An aluminium centrifuge body is shrunk onto a steel hub, but in the autoclave at 121 °C the fit nearly lets go, and a squeezed rubber ring then pushes the body down with up to 820 N. Design the piece that keeps the body up against the hub's shoulder. Measured from the hub's lower end, the hub carries an M25 x 1 male thread up to 3.7 mm and a relief above it. The body's flat lower face is at 5 mm and runs from 27.2 to 36.8 mm across. The motor's cone enters the hub from below, 16.7 mm across, and the piece may hang at most 3 mm below the hub's end. It is fitted once, at the factory, and spins at 15,060 rpm. Yearly need: 6,000.

A plain round nut is balanced by its shape and fits the space, so I turn one from 303 stainless, 36 mm across and 5 mm high. That makes it flush with the hub's end and lets it bear on most of the body's face.

Tightened to 15 N m, it pulls with about 15 / (0.2 x 0.025) = 3,000 N, well above the ring's 820 N. Thread lock keeps it there.

A hexagon cut from the same 36 mm round would be only 31 mm across flats and lose bearing face. Two holes in the underside, 3 mm across, 2 mm deep and 30.5 mm apart, take a pin spanner instead, and being opposite each other they keep the balance. Thread and bearing face are cut in one chucking, so that the face pulls square. The edges of its rim and bore have a 0.3 mm bevel.

The model, in build123d:

```python
"""Hub nut. Its underside is at z = 0, level with the hub's lower end. BOSS_Z and HUB_END_Z are heights from a level 2 mm below that end."""

from build123d import *

BOSS_Z = 7
HUB_THREAD = 25
HUB_NUT_D, HUB_NUT_BEVEL, SPANNER_HOLE, SPANNER_DEPTH, SPANNER_SPAN = 36, 0.3, 3, 2, 30.5  # two holes for a pin spanner
HUB_END_Z = 2


def turned(outline):
    """Revolves an outline about z. Its corners are (r, z), or (r, z, radius) where they are rounded."""
    with BuildPart() as part:
        with BuildSketch(Plane.XZ) as section:
            Polygon(*[corner[:2] for corner in outline], align=None)
            for r, z, radius in (corner for corner in outline if len(corner) == 3):
                fillet(section.vertices().sort_by_distance((r, z, 0))[0], radius)
        revolve(axis=Axis.Z)
    return part.part


def ring(bore, outside, height):
    return [(bore / 2, 0), (outside / 2, 0), (outside / 2, height), (bore / 2, height)]


with BuildPart() as nut:
    add(turned(ring(HUB_THREAD, HUB_NUT_D, BOSS_Z - HUB_END_Z)))
    chamfer(nut.edges().filter_by(GeomType.CIRCLE), HUB_NUT_BEVEL)
    with Locations(Rot(180, 0, 0)), PolarLocations(SPANNER_SPAN / 2, 2):
        Hole(SPANNER_HOLE / 2, SPANNER_DEPTH)

result = nut.part
```
